Two pillars hold the lower and upper plates of a camera drone 28 mm apart at the nose, one on each side of the flight camera. From below, an M3 screw reaches 5.5 mm into the pillar, and from above another reaches 5.2 mm. Over the lowest 4.6 mm, the edge of an aerial clamp stands 2.8 mm from the pillar's axis. The same plates must also nip the flight camera's side plates, which are 28.08 mm high, so the pillar's length matters. The action camera above pulls with at most 13 N in flight. Wet snow gets in, every gram counts, and 400 pillars are needed a year.

A round pillar with a thread at each end is a plain lathe job. I turn it from aluminium 6061-T6, which is light and holds a steel M3 screw well, and finish it black.

The clamp's edge allows a radius of 2.8 mm, so a diameter of 5 mm leaves 0.3 mm free. Faced to 28 mm, the pillar stands 0.08 mm below the side plates, and tightening the screws draws the plates onto both. An ordinary ±0.1 mm on the length could use up that difference and leave the side plates loose, so the drawing must hold it to 28 mm +0/−0.05 mm. The pillar then stands 0.08 to 0.13 mm below side plates of 28.08 mm.

A 2.5 mm core runs right through. It is the tapping size for both ends and brings the pillar to about 1 g. The M3 threads are 7 mm deep, so neither screw bottoms. At the thread, 12.6 mm² of metal remains outside 3 mm, so 13 N makes about 1 MPa. Chamfers of 0.3 mm break the end edges.

The part in CadQuery (millimetres):

```python
"""Nose standoff."""

import cadquery as cq

FOOT_H = 7
ARM_T = 6
DECK_T = 2
BAY_H = 20
Z_ARM = FOOT_H
Z_DECK = Z_ARM + ARM_T
Z_BAY = Z_DECK + DECK_T
Z_TOP = Z_BAY + BAY_H
POST_D, POST_THREAD, POST_CORE, POST_CHAMFER = 5, 7, 2.5, 0.3
NOSE_POST_H = Z_TOP - Z_ARM
height = NOSE_POST_H

post = (
    cq.Workplane("XY")
    .circle(POST_D / 2)
    .extrude(height)
    .edges("%CIRCLE")
    .chamfer(POST_CHAMFER)
    .faces(">Z")
    .workplane(origin=(0, 0, 0))
    .cboreHole(POST_CORE, 3, POST_THREAD)
    .faces("<Z")
    .workplane(origin=(0, 0, 0))
    .hole(3, POST_THREAD)
)

result = post
```
